A vertical arm lowers a small gripper into an open mould and lifts out the runner. Heights are from the arm's lower end. Its front carries a size 15 guide rail from 57 to 1,264 mm, with M4 screws at 60 mm pitch. Above and below the rail sits a belt anchor with four M6 screws on a 20 x 24 mm pattern, centred at 1,293 and 35.5 mm; the upper anchor ends at 1,317 mm. The belt drives the arm with up to 420 N. The gripper's plate and a top cap each need four M5 threads in the arm's ends. An 8 mm hose runs down inside and leaves at the back, 45 mm up, through a bush for a 17.5 mm hole. A fixed bar stands 24 mm left of the arm's middle. Fully lowered, 1.16 m hangs below the middle of the lower guide block, with 5 N sideways at the tip. The arm rises at 8 m/s², so it must be light. We build 300 a year.

Light, stiff and hollow over 1.3 m points to an extrusion. At 300 a year it uses about 400 m of profile, which pays for the die. I choose 6063-T6, sawn to 1,327 mm, 10 mm past the upper anchor.

The section is 40 x 40 mm, which leaves 4 mm to the fixed bar. The front wall is 9 mm thick, because the rail's M4 and the anchors' M6 screws thread straight into it. The other walls are 3.5 mm. Two solid corners at the back and the thick front give metal for four M5 threads, 13 deep, in each end. The space between them takes the hose.

Sideways, I is about 150,000 mm⁴, so 5 N at 1.16 m bends the arm 0.25 mm, before its own inertia in a sideways move is counted. The rail's seat is faced, drilled and tapped in one set-up, so that the rail lies straight.

CAD program (build123d, mm):

```python
"""Runner arm."""

import math
from collections import namedtuple
from build123d import *

def grid(us, vs):
    return [(u, v) for u in us for v in vs]


def row(count, pitch, middle=0):
    return [middle + (k - (count - 1) / 2) * pitch for k in range(count)]


Thread = namedtuple("Thread", "pitch clear head key sink")  # ISO 261, ISO 273, ISO 4762
METRIC = {3: Thread(0.5, 3.4, 5.5, 2.5, 6.5), 4: Thread(0.7, 4.5, 7, 3, 7.5), 5: Thread(0.8, 5.5, 8.5, 4, 9.5), 6: Thread(1, 6.6, 10, 5, 11),
          8: Thread(1.25, 9, 13, 6, 15), 10: Thread(1.5, 11, 16, 8, 18), 12: Thread(1.75, 13.5, 18, 10, 20), 16: Thread(2, 17.5, 24, 14, 26),
          20: Thread(2.5, 22, 30, 17, 33)}
Guide = namedtuple("Guide", "rail_w rail_h screw sink block_w height block_l gap across along tap tap_depth")
GUIDES = {15: Guide(15, 15, 4, 5.3, 34, 28, 61, 4.3, 26, 26, 4, 5), 20: Guide(20, 17.5, 5, 8.5, 44, 30, 77, 4.6, 32, 36, 5, 6),
          25: Guide(23, 22, 6, 9, 48, 36, 84, 5.5, 35, 35, 6, 8)}  # profile rails and blocks, ISO 12090
RAIL_PITCH = 60
MODULE = 2
PINION_TEETH = 25
PINION_R = MODULE * PINION_TEETH / 2
BUSH_D = 17.5
KICK_RACK_Z = 35
KICK_MOTOR_Z = KICK_RACK_Z - PINION_R
Stop = namedtuple("Stop", "buffer screws dowels")  # length of a stop bar's buffers, pitch of its screws and of its dowels
Side = namedtuple("Side", "x gear guide belt kick_blocks arm_blocks pulley pillars switch outline kick lift arm_z arm_l arm_d anchors motor ridge stop")
SIDES = {
    "main": Side(x=-545, gear=80, guide=20, belt=25, kick_blocks=(-55, 55), arm_blocks=(58, 223), pulley=(-120, 200), pillars=(-168, 32), switch=(-26, -128),
                 outline=[(-94, -104), (-36, -104), (-36, -148), (40, -148), (40, -104), (93, -104), (93, 280), (-150, 280), (-180, 256), (-180, 140), (-94, 108)],
                 kick=(-470, 130), lift=(-800, 200), arm_z=2210, arm_l=1467, arm_d=60, anchors=(88, 1433), motor=(56, KICK_MOTOR_Z), ridge=(22, 25), stop=Stop(60, 54, 119)),
    "runner": Side(x=-176, gear=60, guide=15, belt=16, kick_blocks=(-71, 42), arm_blocks=(-39, 25), pulley=(-90, -7), pillars=(-122, 36), switch=(-34, -124),
                   outline=[(-131, -104), (-82, -104), (-82, -278), (-54, -344), (4, -344), (4, -104), (80, -104),
                            (80, 108), (40, 108), (40, 178), (-76, 178), (-76, 108), (-131, 108)],
                   kick=(-600, 5), lift=(-730, 320), arm_z=2065, arm_l=1327, arm_d=40, anchors=(33, 1293), motor=(52, KICK_MOTOR_Z), ridge=(-23, -17), stop=Stop(40, 30, 60))}
MAIN, RUNNER = SIDES.values()
ARM_W = 40
ARM_FRONT = 9
ARM_WALL = 3.5
ARM_BOSS = 11
ARM_END_TAP = 13
ANCHOR_H = 48
ANCHOR_TRAVEL = 5
ANCHOR_SCREWS = grid((-10, 10), (-12, 12))
HOSE_OUT_Z = 45
WAYS = {"+X": (1, 0, 0), "-X": (-1, 0, 0), "+Y": (0, 1, 0), "-Y": (0, -1, 0), "+Z": (0, 0, 1), "-Z": (0, 0, -1)}
CUT = Mode.SUBTRACT
HERE = (Location(),)
MIDDLE = [(0, 0)]


def across(axis, level):
    """The sketch plane across an axis; its coordinates are the other two, in the order x, y, z."""
    return {"X": Plane.YZ.offset(level), "Y": Plane.XZ.offset(-level), "Z": Plane.XY.offset(level)}[axis]


def frame(origin, x, z):
    return Location(Plane(origin, x_dir=WAYS[x], z_dir=WAYS[z]))


def facing(way, level, spots=MIDDLE):
    """Places on a face that looks that way, for holes and for the screws in them."""
    return [frame(across(way[1], level).from_local_coords(spot), "+Y" if way[1] == "X" else "+X", way) for spot in spots]


def box(u0, u1, v0, v1):
    return [(u0, v0), (u1, v0), (u1, v1), (u0, v1)]


def outline(plane, corners, radius=0):
    """A sketch through corners (u, v) or (u, v, radius)."""
    points, ends = [Vector(c[:2]) for c in corners], []
    with BuildSketch(plane) as sketch:
        with BuildLine():
            for k, p in enumerate(points):
                r = corners[k][2] if len(corners[k]) > 2 else radius
                a, b = ((points[(k + step) % len(points)] - p).normalized() for step in (-1, 1))
                half = math.radians(a.get_angle(b)) / 2
                ends.append([p + side * (r / math.tan(half)) for side in (a, b)])
                if r:
                    ThreePointArc(ends[-1][0], p + (a + b).normalized() * (r / math.sin(half) - r), ends[-1][1])
            for (_, start), (end, _) in zip(ends, ends[1:] + ends[:1]):
                if (end - start).length > 1e-5:
                    Line(start, end)
        make_face()
    return sketch.sketch


def pad(axis, start, end, corners, radius=0, mode=Mode.ADD):
    extrude(outline(across(axis, start), corners, radius), end - start, dir=WAYS["+" + axis], mode=mode)


def turned(profile, places=HERE, mode=Mode.ADD):
    """A profile (radius, z) revolved about the z of each place."""
    solid = revolve(outline(Plane.XZ, profile), Axis.Z, mode=Mode.PRIVATE)
    with Locations(*places):
        add(solid, mode=mode)


def barrel(d, start, end, places=HERE, mode=Mode.ADD, bore=0):
    turned(box(bore / 2, d / 2, start, end), places, mode)


def drill(places, d, depth):
    barrel(d, -depth, 0, places, CUT)


def blind(places, d, depth, core=None):
    """Blind tapped holes, or reamed ones on a given core; the drill goes on past them."""
    r, floor = (core or round(d - METRIC[d].pitch, 1)) / 2, depth + (1 if core else 2.5 * METRIC[d].pitch)
    turned([(0, 0), (d / 2, 0), (d / 2, -depth), (r, -depth), (r, -floor), (0, -floor - 0.6 * r)], places, CUT)


def rail_holes(length, middle=0):
    return row(int((length - 20) // RAIL_PITCH) + 1, RAIL_PITCH, middle)


def arm_end_spots(s):
    return grid(row(2, ARM_W - ARM_BOSS), (ARM_FRONT / 2, s.arm_d - ARM_BOSS / 2))


def arm_rail(s):
    """Length and middle of the rail, which stands on the lower belt anchor."""
    length = s.anchors[1] - s.anchors[0] - ANCHOR_H - ANCHOR_TRAVEL
    return length, s.anchors[0] + (ANCHOR_H + length) / 2


def arm_section(s, length, stock=0):
    side, neck, back, boss = ARM_W / 2 - ARM_WALL, ARM_W / 2 - ARM_BOSS, s.arm_d - ARM_WALL, s.arm_d - ARM_BOSS
    pad("Z", 0, length, [(-ARM_W / 2, -stock, stock / 2), (ARM_W / 2, -stock, stock / 2), (ARM_W / 2, s.arm_d, 3), (-ARM_W / 2, s.arm_d, 3)])
    pad("Z", 0, length, [(-side, ARM_FRONT), (side, ARM_FRONT), (side, boss), (neck, boss), (neck, back), (-neck, back), (-neck, boss), (-side, boss)], 0.8, CUT)


def anchor_spots(s):
    """The lower anchor's screws stand at the ends of their slots, so that its buffer can't shift it."""
    return [(x, z + at) for at in (s.anchors[0] + ANCHOR_TRAVEL / 2, s.anchors[1]) for x, z in ANCHOR_SCREWS]


def arm(s):
    arm_section(s, s.arm_l)
    drill(facing("-Y", 0, grid((0,), rail_holes(*arm_rail(s)))), GUIDES[s.guide].screw, ARM_FRONT)
    drill(facing("-Y", 0, anchor_spots(s)), 6, ARM_FRONT)
    drill(facing("+Y", s.arm_d, [(0, HOSE_OUT_Z)]), BUSH_D, ARM_WALL + 1)
    blind(facing("-Z", 0, arm_end_spots(s)) + facing("+Z", s.arm_l, arm_end_spots(s)), 5, ARM_END_TAP)


with BuildPart() as p:
    arm(RUNNER)

result = p.part
```
